- Seals the end of a twin air cylinder against a flat plate, keeping both bores and both air passages apart at 0.6 MPa.
- Datum: middle of the body's base edge, x across, y up.
- Body face: 25 mm bores at (±20, 22), opened to 25.8 mm by lead-ins; 4 mm passages at (±32.5, 37.5).
- Gap once tightened: 1.2 mm.
- The recess round it has a radius of 15.2 mm about each bore and 6.2 mm about each passage.
- M6 screws pass at (±14, 38.8).
- A piston end up to 21 mm across may enter the gap at each bore.
- Oil mist, indoors. One per unit, 10,000 a year.

Oil mist points to nitrile, and a flat shape with no moulded detail can be cut from sheet with a steel-rule die. Sheet of 1.5 mm in a 1.2 mm gap is squeezed by a fifth.

Rubber doesn't shrink when pressed, it spreads, so I make narrow loops. Round each bore the loop runs from 11.1 to 15 mm radius. The outer 2.1 mm is clamped on the body's face, and the rest hangs free in the bore's mouth. The 22.2 mm window still clears the 21 mm piston end.

Each passage has its own eye with a 5.6 mm hole, so that the spreading rubber leaves the full 4 mm open. A 3.5 mm bridge joins the loops into one piece that can be laid in at once. Two notches of 6.6 mm clear the upper screws. Each bites 0.5 mm into its loop, so the clamped width falls from 2.1 to 1.6 mm there, the narrowest place in the seal.

CAD program (CadQuery, mm):

```python
"""Far gasket. Each gallery has an eye of its own, shut off from the bore beside it."""

import math

import cadquery as cq

BORE_X = 20
BORE_Z = 22
GALLERY_X = 32.5
GALLERY_Z = 37.5
COVER_SCREWS = [(side * x, z) for x, z in ((14, 38.8), (32, 7.2)) for side in (-1, 1)]
GASKET_T = 1.5
GASKET_R = 15
EYE_R, EYE_HOLE_D = 5.8, 5.6  # round each gallery the squeezed rubber spreads both ways, and leaves the air its full bore
WINDOW_D, SCREW_NOTCH_D, BRIDGE_W = 22.2, 6.6, 3.5


def both(x, y):
    """A place and its mirror image across x = 0."""
    return [(-x, y), (x, y)]


BORES = both(BORE_X, BORE_Z)
GALLERIES = both(GALLERY_X, GALLERY_Z)


def discs(places, diameter):
    """Round discs of the gasket's thickness."""
    return cq.Workplane("XY").pushPoints(places).circle(diameter / 2).extrude(GASKET_T)


def gasket_loops():
    """A narrow loop round each bore with an arm out to its gallery, and a bridge between the two."""
    bridge = cq.Workplane("XY").center(0, BORE_Z).rect(2 * BORE_X, BRIDGE_W).extrude(GASKET_T)
    loops = discs(BORES, 2 * GASKET_R).union(bridge)
    for (bx, by), (gx, gy) in zip(BORES, GALLERIES):
        arm = (
            cq.Workplane("XY")
            .center((bx + gx) / 2, (by + gy) / 2)
            .slot2D(
                math.hypot(gx - bx, gy - by) + 2 * EYE_R,
                2 * EYE_R,
                math.degrees(math.atan2(gy - by, gx - bx)),
            )
            .extrude(GASKET_T)
        )
        loops = loops.union(arm)
    return (
        loops.edges("|Z")
        .filter(lambda e: abs(abs(e.Center().y - BORE_Z) - BRIDGE_W / 2) < 1e-3)
        .fillet(1)
        .cut(discs(COVER_SCREWS[:2], SCREW_NOTCH_D))
        .cut(discs(BORES, WINDOW_D))
    )


result = gasket_loops().cut(discs(GALLERIES, EYE_HOLE_D))
```
